In a servo motor this piece clamps the front bearing's outer ring into the flange, and carries the brake's fixed body on its other side. Datum: the flange's rear face, z rearward, y up.

- Bearing: 47 across, ends at z 2.0; its outer ring is 3.5 wide, and the inner ring turns
- Three M5 screws come through the flange on a 60 circle at 90°, 210° and 330°, tightened to 4 Nm
- All their force must reach the bearing
- Brake body: a 41.96 pilot, a 78 mm flange seated over shims at z 5.7, and three M4 screws on a 70 circle at 30°, 150° and 270°
- Brake torque 6 Nm
- Room: 88 across
- Dry inside, with some condensation; 2000 a year

To clamp the bearing and nothing else, the ring must not touch the flange. It starts 0.4 behind it, and a recess 1.6 deep takes the end of the bearing. That leaves 5.3 mm of thickness up to the brake's seat.

Each M5 at 4 Nm pulls about 4 / (0.2 × 0.005) = 4 kN. The screws stand at radius 30 and the bearing is pressed near 22, so 12 kN tries to dish the ring. I estimate about 323 MPa, to be tested, which asks for S355 rather than aluminium; it is still under the 355 of S355.

A gap of 0.2 would be too small. The same pull tilts the ring by about 0.0106, which brings it 0.0106 × (36 - 22) = 0.15 nearer to the flange at the outer edge of the screw bosses, near radius 36, and a 6005 may be 0.12 narrower than its nominal 12. That is 0.27 in all, so at 0.2 the ring could touch and take force from the bearing. The gap of 0.4 leaves 0.13 for the tolerances of the turned depths.

The blank is laser-cut from plate, then faced on both sides and bored, since the brake's gap depends on these faces being parallel. The 42 bore presses the outer ring on a band about 2 mm wide and also centres the brake's pilot. The outside is 78, like the brake's flange. All six holes are tapped through, and zinc keeps off rust.

The model, in CadQuery:

```python
"""Bearing retainer.

The piece's z = 0 is its face toward the flange, 0.4 behind the brief's datum.
The places among the constants count from the flange's mounting face, 23.5 in front of that datum.
"""

import cadquery as cq

LEAD_IN = 0.5
ROOT_R = 0.4
COLLAR_END = 17
RETAINER_CIRCLE = 60
RETAINER_ANGLE = 90
REGISTER_L = 6.5
FLANGE_END = COLLAR_END + REGISTER_L
FRONT_BEARING, FRONT_BEARING_Z = (25, 47, 12, 32), 13.5  # 6005
FRONT_BEARING_END = FRONT_BEARING_Z + FRONT_BEARING[2]
BEARING_RELIEF_D = 42
RETAINER_D, RETAINER_T, RETAINER_GAP = 78, 5.3, 0.4  # it bears on the outer ring, not on the flange, even when tilted on a narrow bearing
RETAINER_Z = FLANGE_END + RETAINER_GAP
RETAINER_RECESS = FRONT_BEARING_END - RETAINER_Z
BRAKE_CIRCLE = 70

recess = (
    cq.Workplane("XY")
    .circle((FRONT_BEARING[1] + 0.05) / 2)
    .extrude(RETAINER_RECESS)
    .faces(">Z").edges().fillet(ROOT_R)
)

retainer = (
    cq.Workplane("XY")
    .circle(RETAINER_D / 2)
    .circle(BEARING_RELIEF_D / 2)
    .extrude(RETAINER_T)
    .faces(">Z").edges().chamfer(LEAD_IN)
    .cut(recess)
    .faces("<Z").edges(cq.selectors.RadiusNthSelector(0)).chamfer(0.3)
    .faces("<Z").edges(cq.selectors.RadiusNthSelector(-1)).chamfer(LEAD_IN)
)

result = (
    retainer.faces(">Z").workplane(origin=(0, 0, RETAINER_T))
    .polarArray(RETAINER_CIRCLE / 2, RETAINER_ANGLE, 360, 3)
    .hole(5)
    .faces(">Z").workplane(origin=(0, 0, RETAINER_T))
    .polarArray(BRAKE_CIRCLE / 2, RETAINER_ANGLE + 60, 360, 3)
    .hole(4)
)
```
